Background: a mower's blade shaft runs at 1,800 rpm in two 6306 bearings. An end bolt pulls the blade hub, both inner rings and this part into one stack against the shaft's collar.

Requirements:
- Keep the inner rings 58 mm apart, the same as the outer rings.
- Slide over a 30.01 mm journal.
- Bear on the inner rings' flat faces, from about Ø32 to Ø44.6, without touching the seals beyond.
- Carry the bolt's clamping force, about 25 kN.
- Clear a fixed sleeve of 65 mm bore round it.
- Run true enough not to add imbalance.
- 60 a year; sealed, greasy space.

This sleeve is a column in a clamped stack, so square ends and exact length matter more than strength. I turn it from 11SMnPb30 bar, which holds a clean face, and zinc plate it.

The length is 58 mm, matched to the outer rings. If it were short, the bolt would pull the bearings against each other through their balls.

The bore is 30.2 mm, so it passes the bearing journal by hand yet stays nearly concentric. The outside is 37 mm: well inside the seals at 44.6, and 14 mm clear of the fixed sleeve.

After the 0.3 mm edge breaks, it meets the ring between about 32 and 36.4 mm, some 236 mm². The 25 kN clamp gives 106 MPa there, which this steel bears without yielding. The wall is 3.4 mm throughout, with no steps to upset balance.

The model, in CadQuery:

```python
"""Spindle inner spacer."""

import cadquery as cq

B6306 = (30, 72, 19, 44.6)
SPINDLE_SPACER_L = 58
SPINDLE_COLLAR = (37, 4.5)  # the spindle hangs by it on the upper bearing, and the end bolt draws hub, inner rings and spacer up against it


def sleeve(outside, bore, length, edge=0.5):
    """A turned sleeve on z, with all four of its edges chamfered."""
    return (
        cq.Workplane("XY")
        .circle(outside / 2)
        .circle(bore / 2)
        .extrude(length)
        .faces("<Z or >Z")
        .edges()
        .chamfer(edge)
    )


result = sleeve(SPINDLE_COLLAR[0], B6306[0] + 0.2, SPINDLE_SPACER_L, 0.3)
```
